Design the duct of a small water-jet thruster; everything else hangs on it. x runs aft from the scoop joint; the top is 90°, and angles run anticlockwise seen from aft.
- Scoop: 73.15 mm socket, x −12.5 to 0; 1.6 mm rib on top, ending at x −8.3; M3 screws at x −5.5.
- Motor carrier, from the front: arms 67.95 mm across to x 30.5, then 65.95; M3 screws at x 25.5. Both screw sets: 45, 135, 225, 315°.
- Vane ring, from the front: 65.6 mm, ending at x 125, bore 63; M3 screws at x 113.5, 90° and 270°.
- Carrier pin (2 mm) and ring key, at 315°, reach radius 33.55.
- Vanes need a cone from 63 mm at x 135 to the 44 mm outlet at x 158.
- On top, saddles of 36 mm radius: 32 mm aluminium cable boss at x 18.5, its 10.5 mm passage flared to about 14 mm at the saddle; bracket, x 105.5 to 120.5.

Sea water, 0.34 bar; 120 N forward from the carrier. End before x 200. 300 a year.

Pressure hardly loads this wall: 0.034 MPa on a 34 mm radius and 2 mm of metal is 0.6 MPa. Screws and fits set the thickness. I turn it from thick 6061 tube, which needs no tooling and makes nozzle and barrel one piece. Boss and bracket are welded on before the bores are finished, since welding distorts thin walls.

The bore is 68 mm to x 30.5 and 66 mm behind, so the carrier has a step to stop on. The thrust pushes it forward, off that step, so its four screws carry the 120 N, 30 N each. The vane ring stops where the bore drops to 63 mm. One keyway, 2.1 mm wide, guides pin and key; it ends in a 2 mm run-out groove. Its floor stays just inside the 68 mm bore, so the front bore is unmarked.

The spigot is 73 mm outside, which gives the scoop's screws 2.5 mm of wall, five turns of M3. A 76 mm collar stops the scoop, and a notch on top takes its rib. A 2 mm hole near the top lets trapped air out.

The model, in CadQuery:

```python
"""Tube, built about z: the brief's x is z here, and the top is +y."""

import math

import cadquery as cq

EDGE = 0.3  # broken edges
LEAD_IN = 0.5  # chamfer of seats and spigots
M3, M3_CLEAR = 3, 3.4
TUBE_D, TUBE_L = 72, 173
BORE_D, PUMP_D, STEP_X = 68, 66, 30.5  # both H7; the carrier stops on the step between them
GUIDE_ANGLE, GUIDE_W, GUIDE_TO = 315, 2.1, BORE_D / 2 - 0.05  # a keyway along the pump's bore clocks carrier and vane ring
RUN_OUT_L = 2  # the groove in which the keyway ends
CONE_FROM_X, CONE_TO_X = 130, 158
CONE_BLEND, LIP_BLEND = 25, 20
NOZZLE_D = 48
EXIT_D = 44
COLLAR_D, COLLAR_LAND, COLLAR_L = 76, 1, 2.3  # stops the scoop
SPIGOT_D, SPIGOT_L = 73, 12  # five turns of thread for the scoop's screws
INLET_CHAMFER, INLET_CHAMFER_L = 1, 3  # leads the motor and the water in
THROAT_D, SHOULDER_X = 63, 125  # the vane ring stops on this shoulder
THROAT_FROM_X = 135  # the inner cone starts here
SCREW_ANGLES = (45, 135, 225, 315)
SCOOP_SCREW_X, CARRIER_SCREW_X, VANE_SCREW_X = -5.5, 25.5, 113.5
VANE_SCREW_ANGLES = (90, 270)
BLEED_D, BLEED_X, BLEED_ANGLE = 2, 52.5, 110  # lets trapped air out
NOTCH_W, NOTCH_L = 2, 5  # in the spigot's top, clocks the scoop
SINK_D = 6.5
BOSS_X = 18.5
TUBE_HOLE_D = 14  # wider than the boss's 10.5 mm passage, since the boss may be welded a little off its place


def half_section(*corners):
    """Half section of a round piece, through corners (radius, z); "C" or "R" and a size after a corner chamfer or round it."""
    points = [corner[:2] for corner in corners]
    section = cq.Sketch().polygon(points + points[:1])
    for radius, z, kind, size in (corner for corner in corners if len(corner) == 4):
        section.reset().vertices(cq.selectors.NearestToPointSelector((radius, z, 0)))
        if kind == "C":
            section.chamfer(size)
        else:
            section.fillet(size)
    return section.reset()


def radial(z, angle, radius):
    """A workplane on a round piece's side, with its own z pointing outward."""
    x, y = math.cos(math.radians(angle)), math.sin(math.radians(angle))
    return cq.Workplane(cq.Plane(origin=(radius * x, radius * y, z), xDir=(0, 0, -1), normal=(x, y, 0)))


def tube_section():
    return half_section(
        (BORE_D / 2 + INLET_CHAMFER, -SPIGOT_L), (SPIGOT_D / 2, -SPIGOT_L, "C", LEAD_IN), (SPIGOT_D / 2, 0),
        (COLLAR_D / 2, 0), (COLLAR_D / 2, COLLAR_LAND), (TUBE_D / 2, COLLAR_L),
        (TUBE_D / 2, CONE_FROM_X, "R", CONE_BLEND), (NOZZLE_D / 2, CONE_TO_X, "R", LIP_BLEND),
        (NOZZLE_D / 2, TUBE_L, "C", EDGE), (EXIT_D / 2, TUBE_L, "C", EDGE),
        (EXIT_D / 2, CONE_TO_X, "R", LIP_BLEND), (THROAT_D / 2, THROAT_FROM_X, "R", CONE_BLEND),
        (THROAT_D / 2, SHOULDER_X), (PUMP_D / 2, SHOULDER_X), (PUMP_D / 2, STEP_X, "C", EDGE), (BORE_D / 2, STEP_X),
        (BORE_D / 2, INLET_CHAMFER_L - SPIGOT_L))


TUBE_COUNTERSINKS = [*((CARRIER_SCREW_X, angle) for angle in SCREW_ANGLES), (VANE_SCREW_X, VANE_SCREW_ANGLES[1])]

run_out = cq.Workplane("XY", origin=(0, 0, SHOULDER_X)).circle(BORE_D / 2).extrude(-RUN_OUT_L)
keyway = (
    cq.Workplane("XY")
    .box(GUIDE_TO, GUIDE_W, SHOULDER_X - RUN_OUT_L / 2, centered=(False, True, False))
    .rotate((0, 0, 0), (0, 0, 1), GUIDE_ANGLE)
)
tube = (
    cq.Workplane("XZ")
    .placeSketch(tube_section())
    .revolve(360, (0, 0, 0), (0, 1, 0))
    .cut(run_out)
    .cut(keyway)
)

through = TUBE_D - BORE_D
for z, angle in TUBE_COUNTERSINKS:
    tube = tube.copyWorkplane(radial(z, angle, TUBE_D / 2)).cskHole(M3_CLEAR, SINK_D, 90, depth=through)
for angle in SCREW_ANGLES:
    tube = tube.cut(radial(SCOOP_SCREW_X, angle, SPIGOT_D / 2).circle(M3 / 2).extrude(-through))
for z, angle, d in ((BOSS_X, 90, TUBE_HOLE_D), (VANE_SCREW_X, VANE_SCREW_ANGLES[0], M3_CLEAR), (BLEED_X, BLEED_ANGLE, BLEED_D)):
    tube = tube.cut(radial(z, angle, TUBE_D / 2).circle(d / 2).extrude(-through))
tube = tube.cut(radial(-SPIGOT_L, 90, SPIGOT_D / 2).slot2D(2 * NOTCH_L, NOTCH_W).extrude(-through))

result = tube
```
